Turned by a plastic knob, this screw draws the jaw of a bath clamp shut. Datum: the face that thrusts on the washers; "in" is towards the bath.

- Washers, 5.5 mm in all, smallest bore 10.3 mm, then a 4 mm plate with a 13 mm hole. The thrust washer is 20 mm across.
- A push-on clip for a 10 mm plain shaft sits from 10 to 11.9 mm in.
- Nut: M10 x 1.5, 11 mm of thread. Its far end moves from 38.5 to 134.5 mm in, and there must meet a stop on the screw.
- Stop: a 15 mm washer, 2 mm thick, held by an M5 x 10 screw.
- Knob: moulded onto the screw, outside the datum, at most 45 mm deep. It must not turn or pull off.
- Torque 3 N m, tension 2800 N; it must not unwind by itself.
- Wet, never dried. 30,000 a year.

Stainless steel 304 needs no coat that the thread would wear off. At this volume the blank is cold-headed from wire, and thread, groove and knurl are rolled.

The shank is 134.5 mm long, so the nut reaches the stop washer with its thread still whole on the screw. The first 14 mm are plain for the washers, plate and clip. M10 x 1.5 has a lead angle of 3°, well under the friction angle, so it holds without a lock.

The tip is drilled 4.2 mm and tapped M5 for 11 mm. That is the weakest section when the nut is there: about 38 mm² is left, and 2800 N gives 73 MPa.

A collar, 17 mm across and 3 mm thick, thrusts on the washer at about 20 MPa. Beyond it a 10 mm stub, 27 mm long, is knurled to carry the torque into the knob. A groove 3 mm wide and 8.6 mm across holds the knob endwise.

CAD program (FreeCAD, mm):

```python
"""Lead screw. The collar bears at z = 0; the thread points to -z."""

from math import radians, tan
import FreeCAD as App
import Part
from FreeCAD import Vector

JAW_T = 4
U_R = 17  # outside radius of the U-bend that ends in the 4 mm plate
U_WIDTH = 2 * U_R
BRACE_X = U_WIDTH - JAW_T  # the plate's face towards the bath
TAIL_T = 4  # a second plate, on the moving jaw's arm, takes the nut's pull
BUFFER = 3  # between the two plates when the jaw is shut
TAIL_X = BRACE_X - BUFFER - TAIL_T  # the nut's near end when the jaw is shut
STROKE = 96  # the pads open from 84 to 180
NUT_L = 22
THREAD_D = 10
PITCH = 1.5
COLLAR_D = 17
COLLAR_L = 3
STUB_D = 10  # knurled, carries the knob
STUB_L = 27
GROOVE_D = 8.6  # locks the knob endwise
GROOVE_W = 3
GROOVE_Z = COLLAR_L + 4
STEEL_WASHER = (10.5, 25, 4)  # DIN 7349 M10
THRUST_WASHER = (10.3, 20, 1.5)  # its PTFE face lies on the collar
COLLAR_X = U_WIDTH + STEEL_WASHER[2] + THRUST_WASHER[2]
TIP_X = TAIL_X - NUT_L - STROKE
SHANK_L = COLLAR_X - TIP_X
STOP_D = 5  # M5
STOP_TAP_L = 11
STOP_DRILL = (4.2, 14)  # diameter, depth

shank = Part.makeCylinder(THREAD_D / 2, SHANK_L, Vector(0, 0, -SHANK_L))
tip_edges = [e for e in shank.Edges if e.BoundBox.ZMax < -SHANK_L + 0.01]
shank = shank.makeChamfer(PITCH / 2, tip_edges)
collar = Part.makeCylinder(COLLAR_D / 2, COLLAR_L)
stub = Part.makeCylinder(STUB_D / 2, STUB_L, Vector(0, 0, COLLAR_L))
screw = shank.multiFuse([collar, stub])

groove = Part.makeCylinder(STUB_D, GROOVE_W, Vector(0, 0, GROOVE_Z)).cut(
    Part.makeCylinder(GROOVE_D / 2, GROOVE_W, Vector(0, 0, GROOVE_Z))
)

r, deep = STOP_DRILL[0] / 2, STOP_DRILL[1]
tap = Part.makeCylinder(STOP_D / 2, STOP_TAP_L, Vector(0, 0, -SHANK_L))
drill = Part.makeCylinder(r, deep, Vector(0, 0, -SHANK_L))
drill_point = Part.makeCone(r, 0, r / tan(radians(59)), Vector(0, 0, deep - SHANK_L))
stop_hole = tap.multiFuse([drill, drill_point])

result = screw.cut(groove).cut(stop_hole).removeSplitter()
Part.show(result)
```
